Design the middle section of a fanless servo motor's housing. It holds the stator and takes up its heat, about 150 W. It sheds part of this into air of 40 °C and leads the rest through its joint faces into its neighbours. Datum: front joint face, on the shaft axis.

- Stator: 105.16 ± 0.05 mm across, 60 mm long, at z = 21 to 81 mm, fitted from the front; 17 N m peak. Its winding ends are up to 101 mm across. A notch 3.7 mm wide runs along its underside.
- Front neighbour: spigot 104.99 × 6 mm. Rear neighbour: spigot 102.99 × 6 mm. Each spigot carries an O-ring that seals on the bore. Their joint faces are 116 mm apart, their outlines 115 mm square.
- Four M5 tie screws run right through at x = ±50, y = ±28.5 mm, 4 kN each when tightened and 7.2 kN when the motor is hot.
- Four M8 screws with 13 mm heads, on the diagonals 65 mm from the axis, must pass outside, lengthwise.
- Hosed down. 3,000 a year.

Heat and a constant section point to an extrusion in 6063-T6, sawn over length, then bored and faced to 116 mm square to the bores. The four screw channels, 5.8 mm wide, come with the profile; drilled, they would be 20 diameters deep.

The outside measures about 0.05 m². At 100 °C and 12 W/m²K it sheds 0.05 × 12 × 60 = 36 W. The other 114 W leave through the joint faces, so the motor's temperature hangs on the neighbours too.

The outline is a 115 mm square whose corners are notched back to a 56.5 mm radius. The M8 heads reach in to 58.5 mm, so they pass. At the notches 4 mm of wall remain round the stator. Flutes and shallow grooves run along two sides.

The bore is 105 mm from the front to z = 81 mm and 103 mm behind, both H7. The stator stops on that 1 mm step, and its winding ends still clear the smaller bore.

The warmed body shrinks onto the stator. Aluminium grows more than steel, so the loosest fit lets go near 82 °C. An M5 thread underneath, at the stator's middle, drawn as a plain 5 mm hole, therefore takes a screw whose tip sits in the notch. Threadlocker holds the screw and seals it against the hose.

The part in CadQuery (millimetres):

```python
"""Motor body."""

import cadquery as cq

MOTOR_FACE_AT = 154.5
FLANGE_THICK = 12
FLANGE_GASKET = 0.5
FLANGE_AT = MOTOR_FACE_AT + FLANGE_GASKET
FRAME, PAD, TUBE_D = 115, 74, 113
SHIELD_LENGTH = 12
BODY_LENGTH = 116
SHIELD_AT = FLANGE_AT + FLANGE_THICK
BODY_AT = SHIELD_AT + SHIELD_LENGTH
FLUTE_OFFSET, FLUTE_WIDTH, FLUTE_DEPTH = 7.25, 10.5, 2
GROOVE_OFFSETS, GROOVE_WIDTH, GROOVE_DEPTH = (20.5, 30.5), 6, 1
TIES = [(x, y) for x in (-50, 50) for y in (-28.5, 28.5)]
TIE_CHANNEL = 5.8  # ISO 273 coarse for M5, as the body's channels are extruded
STATOR_D = 105
STACK_AT = 200
LAMINATIONS = 120
LAMINATION = 0.5
STACK = LAMINATIONS * LAMINATION
BODY_BORE = 103
LOCK_SCREW = (5, 6)
STACK_MIDDLE_AT = STACK_AT + STACK / 2
BODY_INSIDE = [(STATOR_D + 2, 0), (STATOR_D, 1), (STATOR_D, STACK_AT + STACK - BODY_AT), (BODY_BORE, STACK_AT + STACK - BODY_AT), (BODY_BORE, BODY_LENGTH - 1), (BODY_BORE + 2, BODY_LENGTH)]


def hollow(corners):
    """The bore, revolved from its half section closed along the axis."""
    points = [(0, corners[0][1]), *[(d / 2, z) for d, z in corners], (0, corners[-1][1])]
    return cq.Workplane("XZ").polyline(points).close().revolve(360, (0, 0, 0), (0, 1, 0))


def pad(width, height):
    return cq.Workplane("XY").rect(width, height).extrude(BODY_LENGTH).edges("|Z").fillet(1)


body = (
    cq.Workplane("XY")
    .circle(TUBE_D / 2)
    .extrude(BODY_LENGTH)
    .union(pad(FRAME, PAD))
    .union(pad(PAD, FRAME))
)

flute = (FLUTE_WIDTH ** 2 / 4 + FLUTE_DEPTH ** 2) / (2 * FLUTE_DEPTH)
flute_x = FRAME / 2 + flute - FLUTE_DEPTH
for y in (-FLUTE_OFFSET, FLUTE_OFFSET):
    body = body.cut(
        cq.Workplane("XY").pushPoints([(-flute_x, y), (flute_x, y)]).circle(flute).extrude(BODY_LENGTH)
    )

for offset in GROOVE_OFFSETS:
    body = body.cut(
        cq.Workplane("XY")
        .rarray(FRAME, 2 * offset, 2, 2)
        .rect(2 * GROOVE_DEPTH, GROOVE_WIDTH)
        .extrude(BODY_LENGTH)
        .edges("|Z")
        .fillet(0.6)
    )

body = body.cut(cq.Workplane("XY").pushPoints(TIES).circle(TIE_CHANNEL / 2).extrude(BODY_LENGTH))
body = body.cut(hollow(BODY_INSIDE))  # the stator stops on its step

# for the stator's lock screw, underneath
body = body.cut(
    cq.Workplane("XZ")
    .moveTo(0, STACK_MIDDLE_AT - BODY_AT)
    .circle(LOCK_SCREW[0] / 2)
    .extrude(FRAME / 2)
)

result = body
```
